Two of these blades make one folding propeller of a 330 g quadcopter; it turns anticlockwise, seen from above.

- The blade swings on a 3.2 mm post, 7.5 mm from the motor's axis, in a 3.0 mm gap between two plates. It must fold 99 degrees either way and be flung out by the spin.
- Stay within 80 mm of the motor's axis, because the body begins at about 94 mm.
- A guard 10 to 12 mm from the axis ends 3.9 mm below the middle of the gap.
- Hover: 0.8 N of lift from the pair at 7,900 rpm, for no more than 0.0075 N m.
- Full throttle: 1.7 N at 11,400 rpm, for no more than 0.016 N m.
- It will hit grass and fingers now and then.
- Make 240,000 a year.

Lift at low torque wants a long blade, so the tip reaches 76 mm from the motor's axis, inside the 80 allowed.

The chord is widest, 15.5 mm, at 24 mm from the post, and falls to 5 mm at the tip. The blade angle falls from 16.5 to 7 degrees over the same stretch, so each part advances about 60 mm a turn. The section is a cambered aerofoil with a round nose. Lift and torque have to be proved on a test stand.

Glass-filled nylon is stiff at this thickness and survives knocks. The trailing edge ends in a 0.5 mm land, and within a tenth of the chord from there the blade is 0.85 mm thick, so that the mould fills.

The root is a drum 6.8 mm across and 2.8 mm high, with a 3.4 mm bore, so it turns freely. A blade of 1.1 g pulls with about 60 N at full throttle. The drum has 3.4 x 2.8 = 9.5 mm² beside the bore, so it sees about 6 MPa.

The part in build123d (millimetres):

```python
"""Blade A."""

import math
from functools import cache
from build123d import *

TAPER = 1
PLAY = 0.1  # on each side of a running fit
HUB_GAP = 3
PIVOT_D = 3.2
ROOT_R = 3.4
BLADE = [(1.5, 5.4, 0, 0, 2.3), (6, 6.2, 0, 7, 2.1), (14, 12, -1.5, 16, 1.5), (24, 15.5, -2.4, 16.5, 1.3), (38, 14.5, -2.1, 12.5, 1.15), (52, 11.5, -1.8, 9.5, 1.05), (63, 8.5, -1.8, 8, 0.95), (68.5, 5, -2.6, 7, 0.9)]
AEROFOIL = [(0.08, 0.45), (0.25, 0.7), (0.5, 0.93), (0.7, 1), (0.87, 0.9), (0.965, 0.55)]  # fraction of the chord from the trailing edge, and of the thickness
BLADE_WALL, TRAILING_EDGE = 0.85, 0.5  # the least that fills behind the nose, and the land to which it tapers
PLANES = {"z": (Plane.XY, 1), "x": (Plane.YZ, 1), "y": (Plane.XZ, -1)}
SUB = Mode.SUBTRACT


def tan(degrees):
    return math.tan(math.radians(degrees))


def level(at, axis="z"):
    plane, way = PLANES[axis]
    return plane.offset(way * at)


def peg(spots, d, start, end, axis="z", draft=TAPER, mode=Mode.ADD):
    """Round posts from start to end, d across at the start."""
    length, plane = abs(end - start), level(start, axis)
    along = plane.z_dir * PLANES[axis][1] * math.copysign(1, end - start)
    feet = [Plane(plane.from_local_coords(spot), z_dir=along) for spot in spots]
    add([Solid.make_cone(d / 2, d / 2 - length * tan(draft), length, foot) if draft else Solid.make_cylinder(d / 2, length, foot) for foot in feet], mode=mode)


def hole(spots, d, start, end, axis="z", draft=0):
    peg(spots, d, start, end, axis, draft, SUB)


def blade_spot(row, f, up):
    """The point that lies up over the camber line, at the fraction f of the chord; the leading edge lies toward +y."""
    _, chord, offset, pitch, _ = row
    return offset + chord * (f - 0.5), chord * ((f - 0.5) * tan(pitch) + f * (1 - f) * pitch / 110) + up


def blade_section(row):
    """A cambered aerofoil with a round nose and a thin trailing edge."""
    r, *_, thick = row
    stations = [(0, TRAILING_EDGE), *[(f, max(t * thick, BLADE_WALL * (f <= 0.5))) for f, t in AEROFOIL]]
    upper, lower = [[blade_spot(row, f, way * t / 2) for f, t in stations] for way in (1, -1)]
    spots = [*upper, blade_spot(row, 1, 0), *lower[::-1]]
    steps = [math.sqrt(1 - f) for f, _ in stations]
    with BuildSketch(level(r, "x")) as section:
        with BuildLine():
            add(Edge.make_spline([Vector(spot) for spot in spots], parameters=[*[-s for s in steps], 0, *steps[::-1]]))
            Line(spots[-1], spots[0])
        make_face()
    return section.sketch


@cache
def make_blade_a():
    """Turns anticlockwise, seen from above. The origin lies on the post's axis, in the middle of the gap; the motor's axis is at x = -7.5."""
    half = HUB_GAP / 2 - PLAY
    with BuildPart() as blade:
        loft([blade_section(row) for row in BLADE])
        peg([(0, 0)], 2 * ROOT_R, -half, half, draft=0)
        hole([(0, 0)], PIVOT_D + 2 * PLAY, -half, half)
    return blade.part


result = make_blade_a()
```
